A plasma etcher's throttle valve is clamped between two of these parts, one ending the chamber's pump tube and one ending the elbow to the pump; the pump tube is 304L and the elbow 304, both 152.4 mm outside with a 3 mm wall. Each mates to ISO-F160 with the throttle's 225 mm body: eight M10 bolts on a 200 mm circle pass through the whole stack, a centring ring 152.9 mm across enters 2 mm beyond the sealing face, and its O-ring bears on that face between 158 and 169 mm in diameter. The throttle's round vane, 145.4 mm across, swings up to 49 mm past the face when it opens; atmosphere presses the joint together with 2.1 kN, the line is at high vacuum and carries etching gases, and 40 pieces are needed a year.

This is a standard joint on one side and a thin tube on the other. I cut a ring of 304L by plasma, turn it and drill it; the grade matches the pump tube, and welds as readily to the elbow's 304.

The standard gives the 225 mm rim, 16 mm thick, and eight 11 mm holes. A recess of 153 x 4.5 mm centres the ring with 0.1 mm of play, and its floor stays clear of the ring's 2 mm lip, so the bolts squeeze the seal and not the lip.

Behind the rim a neck of 152.4 x 3 mm stands out by 8 mm. It has the tube's own section, so the butt weld joins two edges of equal thickness instead of a thin edge and a 16 mm plate that draws off the heat.

The bore continues the tube's 146.4 mm without a step. Where it begins, the swinging vane still has 6 mm of room on each side.

The model, in OpenSCAD:

```openscad
// Line flange.

$fn = 360;

// ISO-F160, ISO 1609
ISO_D = 225;
ISO_T = 16;
ISO_CIRCLE = 200;
ISO_RECESS = 153;
ISO_RECESS_H = 4.5;
ISO_NECK = 24;

LINE_D = 152.4;
LINE_T = 3;
LINE_BORE = LINE_D - 2 * LINE_T;

ISO_BOLTS = 8;
CLEAR = 11;  // M10

eps = 0.01;

// A profile of [diameter, z], revolved about z.
module turned(profile) {
    rotate_extrude()
        polygon([for (p = profile) [p[0] / 2, p[1]]]);
}

module drill(d, z0, z1) {
    translate([0, 0, z0 - eps])
        cylinder(d = d, h = z1 - z0 + 2 * eps);
}

module flange() {
    difference() {
        turned([
            [LINE_BORE, ISO_RECESS_H],
            [ISO_RECESS, ISO_RECESS_H],
            [ISO_RECESS, 0],
            [ISO_D, 0],
            [ISO_D, ISO_T],
            [LINE_D, ISO_T],
            [LINE_D, ISO_NECK],
            [LINE_BORE, ISO_NECK]
        ]);
        for (k = [0 : ISO_BOLTS - 1])
            rotate([0, 0, 22.5 + 360 * k / ISO_BOLTS])
                translate([ISO_CIRCLE / 2, 0, 0])
                    drill(CLEAR, 0, ISO_T, $fn = 96);
    }
}

flange();
```
